Five of these shells close into the bowl of a scrap grab. The bottom must hold 5 mm pieces; higher up the driver wants to see the load.

Datum: the tine's pivot, 27 mm from the grab's axis, x outward, y up. The blade is welded to a spine 12 mm wide. The spine's edge is an arc of 28 mm radius about (−7, −35.5), from 63° down to −69°, with straight runs of 3.5 mm at the top and 17.5 mm at the bottom. A pointed tip is welded to the outer face beyond that, ending 30 mm along the straight. At −35° a folded gusset on each side of the spine is welded to the outer face, and braces it out to 28 mm from the blade's middle.

Neighbouring blades meet on planes 36° to each side. The shell should be full width up to at least 55 mm below the pivot. One tip can see 29 N. Wet, gritty, abrasive work; 1,500 a year.

A bowl pressed in double curvature would need dies. A shell curved one way only can be laser-cut flat and rolled, and still closes if its edges follow the 36° planes. So the inside radius is 27 mm, to lay a 1 mm sheet on the spine's 28 mm arc.

Each edge stops 0.4 mm short of the plane, measured across the blade, which leaves 0.65 mm between neighbours. The width is greatest, 60 mm, at 51 mm below the pivot. From there it narrows to 22 mm at the top and opens the windows. Downward a flat point, 30 mm long, tapers to 1.6 mm.

S355 is chosen against dents. The 29 N act at the tip, 72 mm below the pivot. Square to the shell at a wing's corner the lever is only 33 mm, so the same cylinder gives 29 × 72 / 33 = 63 N. If all of it fell on that corner, 24 mm out from the spine, it would spread at about 45° to both sides, and at the spine a flat strip 48 mm wide would see 6 × 63 × 24 / (48 × 1²) = 189 MPa, about half its yield of 355. Where the gussets end, 2 mm from the corner, the strip is 4 mm wide and sees the same; from there inward they stiffen the wings.

CAD program (FreeCAD, mm):

```python
"""Blade. The origin is the roll's centre, not the pivot, and the axes are the blade's own:
it is rolled about y, which runs across it; the pointed flat runs out along x, with its outer face toward -z."""

from math import cos, radians, sin, tan

import FreeCAD as App
import Part
from FreeCAD import Vector

SHELL_T = 1
TINES = 5
PITCH = 360 / TINES
PIVOT_R = 27
BLADE_CENTRE, BLADE_R, BLADE_FROM, BLADE_CORNER, BLADE_TO = (-7, -35.5), 27, 63, -35, -69
BLADE_TOP_L, BLADE_TOP_W, BLADE_TIP_L, BLADE_GAP = 3.5, 22, 30, 0.4


def polar(centre, radius, angle, on=0.0):
    """A point on a circle, moved on along the tangent, anticlockwise."""
    a = radians(angle)
    return centre[0] + radius * cos(a) - on * sin(a), centre[1] + radius * sin(a) + on * cos(a)


def blade_half_width(angle, on=0.0):
    """Below its corner the blade fills its fifth of the bulb, less a gap; above, it narrows to open the window."""
    if angle <= BLADE_CORNER:
        return (PIVOT_R + polar(BLADE_CENTRE, BLADE_R, angle, -on)[0]) * tan(radians(PITCH / 2)) - BLADE_GAP
    return BLADE_TOP_W / 2 + (blade_half_width(BLADE_CORNER) - BLADE_TOP_W / 2) * ((BLADE_FROM - angle) / (BLADE_FROM - BLADE_CORNER)) ** 2


def blade_section(angle):
    """The blade's rectangular section at an angle of the roll."""
    a = radians(angle - BLADE_TO)
    w = blade_half_width(angle)
    corners = [(BLADE_R + SHELL_T, -w), (BLADE_R + SHELL_T, w), (BLADE_R, w), (BLADE_R, -w)]
    points = [Vector(-r * sin(a), y, -r * cos(a)) for r, y in corners]
    return Part.makePolygon(points + points[:1])


def blade_flanges():
    wide, narrow = blade_half_width(BLADE_TO), blade_half_width(BLADE_TO, BLADE_TIP_L)
    outline = [(0, -wide), (BLADE_TIP_L, -narrow), (BLADE_TIP_L, narrow), (0, wide), (0, -wide)]
    wire = Part.makePolygon([Vector(x, y, -BLADE_R) for x, y in outline])
    point = Part.Face(wire).extrude(Vector(0, 0, -SHELL_T))

    top = Part.makeBox(BLADE_TOP_L, BLADE_TOP_W, SHELL_T,
                       Vector(-BLADE_TOP_L, -BLADE_TOP_W / 2, -BLADE_R - SHELL_T))
    corners = [e for e in top.Edges
               if abs(e.CenterOfMass.x + BLADE_TOP_L) < 0.01 and abs(e.CenterOfMass.y) > BLADE_TOP_W / 4]
    top = top.makeFillet(1.5, corners)
    return point, top.rotated(Vector(0, 0, 0), Vector(0, 1, 0), BLADE_FROM - BLADE_TO)


point, top = blade_flanges()
rolls = []
for first, last in ((BLADE_TO, BLADE_CORNER), (BLADE_CORNER, BLADE_FROM)):
    sections = [blade_section(first + (last - first) * k / 10) for k in range(11)]
    rolls.append(Part.makeLoft(sections, True))

result = point.multiFuse(rolls + [top])
Part.show(result)
```
